This rail is the bridge of a two-axis gantry and guides the tool carriage. Heights are from its underside, widths from its middle plane.

- The carriage is 140 mm long and travels 560 mm between two end blocks.
- Its open liners run dry on round tracks of 10 mm, at ±20 mm and 28 mm up. Below the tracks the housings begin at ±21 mm.
- A 16 mm belt runs at 27.8 to 30.5 mm and returns at 6.5 to 9.2 mm. Its clamps under the carriage, 28 mm wide, travel between the tracks and reach down to 25.3 mm.
- Each end block has an M5 screw on each track's axis, and tongues 7 mm high, 18.5 mm up, between 11.4 and 16.5 mm out, 4 mm long.
- Two supports stand 627 mm apart. Their 4 mm dowels rise 4 mm, at 342.5 mm either side of mid-length and 10 mm off the middle plane, on opposite sides.
- Clamp noses press down at 4.9 mm height, reaching in to ±17.5 mm.
- Users add fittings with M4 slot nuts.
- Load: 80 N at mid-span, sag below 0.25 mm.
- 500 a year.

The tracks, belt passage and clamp ledges all run the full length, so one extruded section in 6063-T6 makes them together. It is sawn to 560 + 140 = 700 mm and hard anodised for the dry liners.

The section is a box with walls of 1.6 mm and more, but 1.3 mm over the bottom slot and 1.5 mm at the slots' lips. The return belt runs inside it, over the roof of the bottom slot. The upper part of the chamber is 7.4 mm high and takes the end blocks' tongues. The second moment of area is about 46,000 mm⁴, so 80 N at mid-span gives 80 x 627³ / (48 x 69,000 x 46,000) = 0.13 mm.

The tracks are hollow, with a 4.2 mm bore that is already the tapping size for M5. Each end is tapped 16 mm deep.

T-slots 5.2 mm wide in both sides and the underside take M4 nuts. The side slots' lower lips are the ledges for the clamps. Two 4.02 mm holes through the bottom wall receive the dowels.

The part in CadQuery (millimetres):

```python
"""Cross rail."""

import math
import cadquery as cq

CROSS_RAIL = 700
PITCH = {3: 0.5, 4: 0.7, 5: 0.8, 6: 1}
DOWEL_D = 4
DOWEL_PLAY = 0.02
LEAD_IN = 0.3  # at the mouth of a small reamed hole
TRACK_D, TRACK_Y, TRACK_Z = 10, 20, 28
WEB_Z, NECK_Y, NECK_ANGLE, RAIL_WALL, RAIL_R = 24, 14.6, 30, 1.6, 0.4
SLOT_W, SLOT_LIP, SLOT_ROOM, SLOT_DEPTH, SLOT_Z = 5.2, 1.5, 8.4, 4.5, 7.5  # T-slots for the nuts of a 5 mm slot
SLOT_ROOF = 1.3  # over the bottom slot; the belt's return run passes 0.7 above it
SOCKET_Y, SOCKET_H = 16.7, 7.4  # the part of the chamber that takes the end block's tongues
TRACK_THREAD = 16  # M5 in each end of each track
BLOCK_H = 37
AXLE_Z = BLOCK_H / 2
PLATE_W = 73
SPAN = CROSS_RAIL - PLATE_W
BRIDGE_DOWEL = (10, 29)  # one in each bridge plate enters the cross rail's underside
RAIL_DOWELS = [(side * (SPAN / 2 + BRIDGE_DOWEL[1]), -side * BRIDGE_DOWEL[0]) for side in (-1, 1)]


def symmetric(half):
    return half + [(-y, z) for y, z in reversed(half)]


def rail(length):
    neck = (TRACK_Y - TRACK_D / 2 * math.cos(math.radians(NECK_ANGLE)), TRACK_Z - TRACK_D / 2 * math.sin(math.radians(NECK_ANGLE)))
    side, shelf, ceiling = TRACK_Y - SLOT_DEPTH - RAIL_WALL, AXLE_Z - SOCKET_H / 2, AXLE_Z + SOCKET_H / 2
    hump, roof = SLOT_ROOM / 2 + RAIL_WALL, SLOT_DEPTH + SLOT_ROOF
    tracks = [(-TRACK_Y, TRACK_Z), (TRACK_Y, TRACK_Z)]
    end = cq.Workplane("YZ", origin=(-length / 2, 0, 0))
    far_end = cq.Workplane("YZ", origin=(length / 2, 0, 0))

    outline = symmetric([(TRACK_Y, 0), (TRACK_Y, TRACK_Z), neck, (NECK_Y, WEB_Z)])
    body = end.polyline(outline).close().extrude(length)
    body = body.union(end.pushPoints(tracks).circle(TRACK_D / 2).extrude(length))

    # the chamber of the belt's return run
    chamber = symmetric([(hump, roof), (hump, RAIL_WALL), (side, RAIL_WALL), (side, shelf), (SOCKET_Y, shelf),
                         (SOCKET_Y, ceiling)])
    body = body.cut(end.polyline(chamber).close().extrude(length))

    slot = end.rect(SLOT_W, 2 * SLOT_DEPTH).extrude(length).union(
        end.center(0, (SLOT_LIP + SLOT_DEPTH) / 2).rect(SLOT_ROOM, SLOT_DEPTH - SLOT_LIP).extrude(length)
    )
    for y, z, angle in [(0, 0, 0), (TRACK_Y, SLOT_Z, 90), (-TRACK_Y, SLOT_Z, -90)]:
        body = body.cut(slot.rotate((0, 0, 0), (1, 0, 0), angle).translate((0, y, z)))

    body = body.edges("|X").filter(lambda e: e.Center().z < WEB_Z + 0.1).fillet(RAIL_R)

    return (
        body.cut(end.pushPoints(tracks).circle((5 - PITCH[5]) / 2).extrude(length))
        .cut(end.pushPoints(tracks).circle(2.5).extrude(TRACK_THREAD))
        .cut(far_end.pushPoints(tracks).circle(2.5).extrude(-TRACK_THREAD))
    )


plain, hole = rail(CROSS_RAIL), DOWEL_D + DOWEL_PLAY
underside = cq.Plane(origin=(0, 0, 0), xDir=(1, 0, 0), normal=(0, 0, -1))

result = (
    plain.copyWorkplane(cq.Workplane(underside))
    .pushPoints([(x, -y) for x, y in RAIL_DOWELS])
    .cskHole(hole, hole + 2 * LEAD_IN, 90, RAIL_WALL + 1)
)
```
